The barrel of a clay gun is changed when it wears. One of these flanges sits on the barrel and an equal one on the loading tube behind it. Sizes are from the gun's axis.

- The barrel is 146 in diameter and passes through the loading tube's flange to centre itself. The loading tube is 168 outside, with a bevelled end that its flange sits on.
- Three M20 bolts on a 204 circle, one of them at the top, join the two.
- As the gun slides out, it runs over a waisted support roller 104 wide. The roller's waist touches at 115 below the axis, where a keel also runs; its ends stand 10 higher.
- Clay jamming in the barrel can pull the joint with 43 kN.
- Hot clay, slag and hammer blows are normal.
- Yearly need: 80.

The support roller and the bolts want different diameters. The 22 mm bolt holes reach 113 mm from the axis, so a flange of 115 mm radius would leave only 2 mm of steel outside them. A radius of 120 leaves 7, but would strike the roller. The outline is therefore 240 mm across, stepping in to 230 below a line 100 mm under the axis. There the flange runs level with the keel.

For the joint, 43 kN is 14.3 kN a bolt, acting 29 mm outside the barrel's wall. On a strip 80 mm wide and 16 mm thick that bends the flange with about 122 MPa, within S355.

The bore is 146.4 mm in both flanges, so one laser-cut piece serves barrel and loading tube. Only the three bolt holes are drilled.

The model, in FreeCAD:

```python
"""Mouth flange."""

import math
import FreeCAD as App
import Part
from FreeCAD import Vector

BARREL_D = 146
RING_D = 230
MOUTH_FLANGE = 240
MOUTH_T = 16
MOUTH_PCD = 204
CLEAR = {3: 3.4, 4: 4.5, 5: 5.5, 6: 6.6, 8: 9, 10: 11, 12: 13.5, 16: 17.5, 20: 22}


def ring_of(pcd, count, start=0):
    return [(pcd / 2 * math.cos(a), pcd / 2 * math.sin(a)) for a in (math.radians(start + 360 * k / count) for k in range(count))]


def holes(d, places=((0, 0),)):
    return [Part.makeCylinder(d / 2, MOUTH_T, Vector(x, y, 0)) for x, y in places]


MOUTH_BOLTS = ring_of(MOUTH_PCD, 3, 90)

# the flange disc stops at y = -100, where the ring's disc carries on below it
flat_y = -100
outer_x = math.sqrt((MOUTH_FLANGE / 2) ** 2 - flat_y ** 2)
inner_x = math.sqrt((RING_D / 2) ** 2 - flat_y ** 2)
a = Vector(outer_x, flat_y, 0)
b = Vector(-outer_x, flat_y, 0)
c = Vector(-inner_x, flat_y, 0)
d = Vector(inner_x, flat_y, 0)

outline = Part.Wire([
    Part.Arc(a, Vector(0, MOUTH_FLANGE / 2, 0), b).toShape(),
    Part.LineSegment(b, c).toShape(),
    Part.Arc(c, Vector(0, -RING_D / 2, 0), d).toShape(),
    Part.LineSegment(d, a).toShape(),
])

flange = Part.Face(outline).extrude(Vector(0, 0, MOUTH_T))
flange = flange.cut(holes(BARREL_D + 0.4) + holes(CLEAR[20], MOUTH_BOLTS))

result = flange
Part.show(result)
```
